- Upright at each corner of a welded machine cabinet; 240 needed a year.
- Stands from 95 to 690 mm above the floor. Its two outer faces are flush with the cabinet's sides.
- 40 x 40 mm horizontal rails butt against its two inner faces, with their centres 20 mm from each end.
- An 8 mm foot plate is welded across its lower end. On the post's axis this carries an M16 weld nut, 24 mm across flats and 13 mm high, which stands up inside the post. The levelling foot's thread rises through it.
- Load: the machine weighs up to 300 kg. On uneven ground two posts may carry it all, about 1,500 N each.
- Dry indoor factory.

The nut and foot thread must stand inside the post, so it has to be hollow. The nut measures 27.7 mm over its corners. A 40 x 40 x 2 mm tube leaves 36 mm inside and matches the width of the rails, so the faces lie flush for welding.

Strength is no issue: 1,500 N on about 297 mm² is 5 MPa. The 2 mm wall is there for welding and handling.

S235 tube is sawn square to 595 mm. It has no holes, since everything fixed to it is welded. One piece therefore serves all four corners, either way up. It is powder coated with the finished frame.

The model, in FreeCAD:

```python
"""Corner post. Drawn lying along x, with the origin at the middle of its length; in the cabinet it stands upright."""

import FreeCAD as App
import Part
from FreeCAD import Vector

FRAME_Z = (95, 690)
TUBE, TUBE_WALL, TUBE_R = 40, 2, 3


def rounded_bar(length, width, r):
    """A square bar along x, centred on the origin, with its long edges rounded."""
    bar = Part.makeBox(length, width, width, Vector(-length / 2, -width / 2, -width / 2))
    long_edges = [e for e in bar.Edges if e.BoundBox.XLength > length / 2]
    return bar.makeFillet(r, long_edges)


length = FRAME_Z[1] - FRAME_Z[0]

outside = rounded_bar(length, TUBE, TUBE_R)
inside = rounded_bar(length, TUBE - 2 * TUBE_WALL, TUBE_R - TUBE_WALL)
tube = outside.cut(inside)

result = tube
Part.show(result)
```
